Three posts hold the shelf of a swivel drive above a steel deck, and between them they must keep the pinion's upper bearing true to its gear. Deck and shelf are each 15 mm thick with 88 mm between their faces, either can be bored up to 3 mm deep to locate the posts, and one M12 screw on each post's axis runs down through the shelf into a thread in the deck, tightened to 37 kN. The worst post takes 6.5 kN sideways, in either direction, there is a clear circle of 75 mm round each, the head works outdoors, and the need is 180 a year.

Held at both ends, a post 88 mm high bends under 6.5 kN with 6.5 x 44 = 286 N m at each end. Only the screw's 37 kN keeps the joint closed, so what counts is how far from the axis that force bears.

With 45 mm outside and 37 mm inside, a tube resists 37 kN x (45² + 37²) / (8 x 45) = 349 N m before it gapes. A thick post of the same diameter with just a 13 mm hole would open at about 225 N m. Hence a thin ring, with a 4 mm wall; the clamping pressure on its chamfered ends is about 96 MPa.

I turn it from S355 tube to 94 mm, 3 mm more at each end than the gap, so that it sits in a shallow bore in both plates. The outside is 0.03 mm under 45 mm for a close fit, and the ends are faced in the lathe, because their length sets the shelf level.

CAD program (FreeCAD, mm):

```python
"""Shelf post, upright. z = 0 lies 2 mm below the deck's upper face, so the shelf's underside is at z = 90."""

import FreeCAD as App
import Part
from FreeCAD import Vector

SEAT_CUT = 2  # height of the deck's upper face above z = 0
SHELF_Z = 90
POST_D = 45
POST_WALL = 4
PILOT_L = 3


def half_section(*points):
    """A profile of (radius, z), to revolve about z."""
    corners = [Vector(x, 0, z) for x, z in points]
    return Part.Face(Part.makePolygon(corners + corners[:1]))


r, bore, low, top = (POST_D - 0.03) / 2, POST_D / 2 - POST_WALL, SEAT_CUT - PILOT_L, SHELF_Z + PILOT_L
profile = half_section((bore + 0.5, low), (r - 0.5, low), (r, low + 0.5), (r, top - 0.5), (r - 0.5, top), (bore + 0.5, top), (bore, top - 0.5), (bore, low + 0.5))

result = profile.revolve(Vector(0, 0, 0), Vector(0, 0, 1), 360)
Part.show(result)
```
